The patient's foot lies in this shell, which is fixed to a driven steel tray and carries the ankle hinge. The origin is the tray's pivot, X toward the toes, Z toward the instep. The steel sole plate's top is at Z -67, with a 2 mm rubber pad on it. M4 studs 6 mm long stand at X 0 and 75, Y ±35, each with a 16 x 1.2 mm washer and a thin nut of 2 mm, and M4 screws come from below at X 108 and 140, Y 0. On each side a flat hinge bar has its outer face at Y ±48.5, with 5 mm rivets at X 26, Z 5.5 and X 15.8, Z -46. A dial of 33 mm diameter at X 37, Z 28 must stay free. Axle heads on the pivot begin at Y ±57. A stalled drive puts 29 N m on the two bars together at the hinge, and with it 160 N across the shin, and a user may lean on the sole with 500 N. A 4 mm foam liner goes inside. 2,000 a year.

The shell curves round heel and sole, so I mould it in ABS, with 3 mm walls and 1° of draft. The toe end is open at X 220.

The hinge lies 51 mm from the middle of the rivets, so its 160 N adds up to 8.2 N m to the 29. Each bar then brings 18.6 N m to two rivets 52.5 mm apart, or 354 N a rivet, and with a quarter of the 160 N at most 394 N. A flat pad outside thickens the wall there. At its thinner rivet about 3.4 mm is left, and 394 / (5 x 3.4) = 23 MPa, where ABS yields at about 40. Inside, each bar gets a flat seat with only 0.55° of draft, so it lies nearly flat.

Four wells take the studs. They reach down through the pad and stand on the steel, so their nuts clamp plastic against steel and not against rubber. Their beds are 2.8 mm thick. With their washers the nuts end 1 mm above the shell's floor, level with the studs, so the liner needs a pocket over each. Two bosses for threaded inserts stand on the steel in the same way. Round each dial the rim is cut back, 1 mm clear.

The part in CadQuery (millimetres):

```python
"""Foot shell."""

import cadquery as cq
from math import asin, atan2, cos, degrees, dist, hypot, radians, sin, tan

SHEET = 2
TRAY_FLOOR = -69
SOLE_SCREWS = (108, 140)
HEEL_STUDS = [(x, y) for x in (0, 75) for y in (-35, 35)]  # behind and ahead of each upright, as the hinge bars are called here, they take the drive's moment into the steel
HINGE = (37, 28)
PAD_T = 2
SHELL_WALL = 3
FOOT_DRAFT = 1
FOOT_BOTTOM = TRAY_FLOOR + SHEET + PAD_T
FOOT_HALF, FOOT_PAD = 51.5, 1  # a pad thickens the wall under each upright's rivets
FOOT_PLAN = [(8, -17.5, 34), (50, -251.5, -200), (186, 0, 57), (50, 251.5, -200), (8, 17.5, 34)]
FOOT_PLAN_Z, FOOT_EDGE = -38, 10  # where the plan holds, and the radius round the sole
FOOT_TOE, FOOT_RIM = 220, -53  # the toe end is open, and the liner overhangs it
FOOT_PROFILE = [(-50, -90, 0), (FOOT_TOE + 2, -90, 0), (FOOT_TOE - 6.5, FOOT_RIM - 6, 6), (130, FOOT_RIM + 75, -75), (45, 4, 10), (23, 2, 12), (-22, 4, -30), (-50, -26, 0)]
FOOT_RIVETS = [(25, 244), (77, 254)]  # distance and direction from the hinge
FOOT_BOSS_D, FOOT_BOSS_H = 12, 1.2  # the inserts' bosses reach through the pad to the steel
INSERT_HOLE = 5.6
RIVET_SEAT, SEAT_DRAFT, SEAT_Z = 6.3, 0.55, -55.5  # round each rivet, and where the inner seat begins under the upright
WELL_D, WELL_WALL, WELL_BED, WELL_HOLE = 17, 2.5, 2.8, 6.5  # each heel stud's nut is sunk in a well that stands on the steel
UPRIGHT_WIDTH = 18
DIAL_D = 33
RIVET_HOLE = 5.2
SIDES = (-1, 1)  # near, far


def polar(r, angle, centre=(0, 0)):
    return centre[0] + r * cos(radians(angle)), centre[1] + r * sin(radians(angle))


def grown(circles, by):
    return [(x, y, r + by) for x, y, r in circles]


def tangents(circles):
    """Start, end and heading of each straight run from one circle to the next."""
    runs = []
    for (ax, ay, ar), (bx, by, br) in zip(circles, circles[1:]):
        heading = degrees(atan2(by - ay, bx - ax) - asin((br - ar) / hypot(bx - ax, by - ay)))
        runs.append((polar(ar, heading - 90, (ax, ay)), polar(br, heading - 90, (bx, by)), heading))
    return runs


def turn(r, before, after):
    return (after - before) % 360 if r > 0 else -((before - after) % 360)


def outline(plane, circles):
    """The wire round a closed chain of circles, drawn on a workplane."""
    runs = tangents([*circles, circles[0]])
    sketch = plane.moveTo(*runs[-1][1])
    for (x, y, r), before, after in zip(circles, runs[-1:] + runs, runs):
        if dist(before[1], after[0]) > 1e-6:
            sketch = sketch.threePointArc(polar(r, before[2] + turn(r, before[2], after[2]) / 2 - 90, (x, y)), after[0])
        sketch = sketch.lineTo(*after[1])
    return sketch.close()


def across(circles, y0=-80, y1=80):
    """A side view, drawn through from y0 to y1."""
    return outline(cq.Workplane("XZ", origin=(0, y1, 0)), circles).extrude(y1 - y0)


def boss(root, tip, height, blend):
    """A drafted post that blends into the wall at z = 0."""
    return (
        cq.Workplane("XY")
        .circle(root + blend + 0.1)
        .extrude(-0.5)
        .union(cq.Solid.makeCone(root, tip, height))
        .edges(cq.selectors.RadiusNthSelector(1))
        .fillet(blend)
    )


def foot_tub(inset, top=45):
    """A drafted body over the foot's outline, with a rounded lower edge."""
    lean = tan(radians(FOOT_DRAFT))
    wires = [
        outline(cq.Workplane("XY", origin=(0, 0, z)), grown(FOOT_PLAN, (z - FOOT_PLAN_Z) * lean - inset)).val()
        for z in (FOOT_BOTTOM + inset, top)
    ]
    body = cq.Workplane(obj=cq.Solid.makeLoft(wires, True))
    return body.faces("<Z").edges().fillet(FOOT_EDGE - inset)


FOOT_RIVETS_AT = [polar(*rivet, HINGE) for rivet in FOOT_RIVETS]


def foot_rivet_pads():
    """Flat seats for the uprights' rivets."""
    pad = across([(*at, RIVET_SEAT) for at in FOOT_RIVETS_AT], FOOT_HALF - 1, FOOT_HALF + FOOT_PAD)
    return pad.mirror("XZ", union=True)


def foot_rivet_holes():
    return (
        cq.Workplane("XZ", origin=(0, FOOT_HALF + FOOT_PAD, 0))
        .pushPoints(FOOT_RIVETS_AT)
        .circle(RIVET_HOLE / 2)
        .extrude(FOOT_PAD + SHELL_WALL)
        .mirror("XZ", union=True)
    )


def foot_holes():
    """For the inserts and the heel studs."""
    return (
        cq.Workplane("XY", origin=(0, 0, FOOT_BOTTOM - PAD_T))
        .pushPoints([(x, 0) for x in SOLE_SCREWS])
        .circle(INSERT_HOLE / 2)
        .extrude(PAD_T + SHELL_WALL + FOOT_BOSS_H)
        .pushPoints(HEEL_STUDS)
        .circle(WELL_HOLE / 2)
        .extrude(WELL_BED)
    )


def foot_room():
    """The hollow of the foot shell, with a seat for each upright that has the least draft."""
    (front, _), (rear, _) = FOOT_RIVETS_AT
    block = cq.Workplane("XY").box(front - rear + UPRIGHT_WIDTH + 1, 2 * SHELL_WALL, 110, centered=(True, True, False))
    room = foot_tub(SHELL_WALL)
    for side in SIDES:
        leaning = block.rotate((0, 0, 0), (1, 0, 0), -side * SEAT_DRAFT)
        room = room.cut(leaning.translate(((front + rear) / 2, side * FOOT_HALF, SEAT_Z)))
        room = room.union(leaning.translate(((front + rear) / 2, side * (FOOT_HALF - 2 * SHELL_WALL), SEAT_Z)))
    return room


def foot_side():
    dial = cq.Workplane("XZ", origin=(0, 80, 0)).moveTo(*HINGE).circle(DIAL_D / 2 + 1).extrude(160)
    return across(FOOT_PROFILE).cut(dial)


def make_foot_shell():
    shell = foot_tub(0).cut(foot_room()).intersect(foot_side())

    # The lower ends of the bosses and wells stand on the tray.
    upper = boss(FOOT_BOSS_D / 2 + 0.1, FOOT_BOSS_D / 2, FOOT_BOSS_H, 0.8)
    lower = boss(FOOT_BOSS_D / 2 + 0.1, FOOT_BOSS_D / 2, PAD_T, 0.5).rotate((0, 0, 0), (1, 0, 0), 180)
    for x in SOLE_SCREWS:
        shell = shell.union(upper.translate((x, 0, FOOT_BOTTOM + SHELL_WALL)))
        shell = shell.union(lower.translate((x, 0, FOOT_BOTTOM)))

    stub = cq.Workplane(obj=cq.Solid.makeCone(WELL_D / 2 + WELL_WALL, WELL_D / 2 + WELL_WALL + 0.2, PAD_T + SHELL_WALL))
    well = cq.Workplane(obj=cq.Solid.makeCone(WELL_D / 2, WELL_D / 2 + 0.2, 2 * SHELL_WALL)).faces("<Z").edges().fillet(0.5)
    for x, y in HEEL_STUDS:
        shell = shell.union(stub.translate((x, y, FOOT_BOTTOM - PAD_T)))
    shell = shell.union(foot_rivet_pads())
    for x, y in HEEL_STUDS:
        shell = shell.cut(well.translate((x, y, FOOT_BOTTOM - PAD_T + WELL_BED)))

    return shell.cut(foot_holes()).cut(foot_rivet_holes())


result = make_foot_shell()
```
